Two of these carry a 6.8 kg drone on its pair of floats, one ahead and one behind. Datum: the craft's centreline, on the axis of the seats in the hub.

- The hub's two rails are 6 mm thick, centred 27 mm to each side. Each has an open round seat for 15 mm, closed by a clamp.
- The floats' feet stand 225 mm to each side. Each has a vertical 15.2 mm bore whose top is 115 mm below the datum.
- Under each foot the float has a pocket, with its floor 137 mm below the datum.
- The space between the floats stays open for a camera's view and a falling buoy.
- A landing brings 200 N, possibly all on one float: up to 111 N upward at one foot.
- Salt water. 120 a year.

Seats and feet both suit a 15 mm round, so one tube can run from float to float with no joint at the hub. I bend it from 6061 with a 1 mm wall.

The worst landing puts 111 N at 195 mm from the rail's face: 21.6 N m. The section modulus is 144 mm³, which gives 150 MPa. Aged 6061 yields near 240, so the tube is bent in the T4 temper, welded to its feet and then aged.

There are four bends, all in one plane and all at 40 mm radius, so the bender needs one die and no twist between bends. The middle runs level, the legs fall at 42°, and the ends turn vertical with about 23 mm of straight tube for the feet. They stop 136 mm down, 1 mm clear of the pocket's floor, so the load goes through the foot and not the float's thin skin.

The part in CadQuery (millimetres):

```python
"""Cross strut. Two legs in one tube; its origin is the middle of the cross bar."""

import math
import cadquery as cq

FLOAT_X = 225
STRUT_Z = 205
STRUT_D = 15
STRUT_WALL = 1
STRUT_SLOPE, STRUT_KNEE_Z, STRUT_BEND = 42, 110, 40
STRUT_END_Z = 69  # the leg stands in a pocket of the deck
STRUT_HIP_X = FLOAT_X - (STRUT_Z - STRUT_KNEE_Z) / math.tan(math.radians(STRUT_SLOPE))


def closed(half):
    """An outline from its right half."""
    return [*half, *[(-x, y) for x, y in reversed(half)]]


knee, end = STRUT_KNEE_Z - STRUT_Z, STRUT_END_Z - STRUT_Z
points = closed([(FLOAT_X, end), (FLOAT_X, knee), (STRUT_HIP_X, 0)])
path = cq.Wire.makePolygon([cq.Vector(x, 0, z) for x, z in points]).fillet(STRUT_BEND)

strut = (
    cq.Workplane("XY", origin=(FLOAT_X, 0, end))
    .circle(STRUT_D / 2)
    .circle(STRUT_D / 2 - STRUT_WALL)
    .sweep(path)
)

result = strut
```
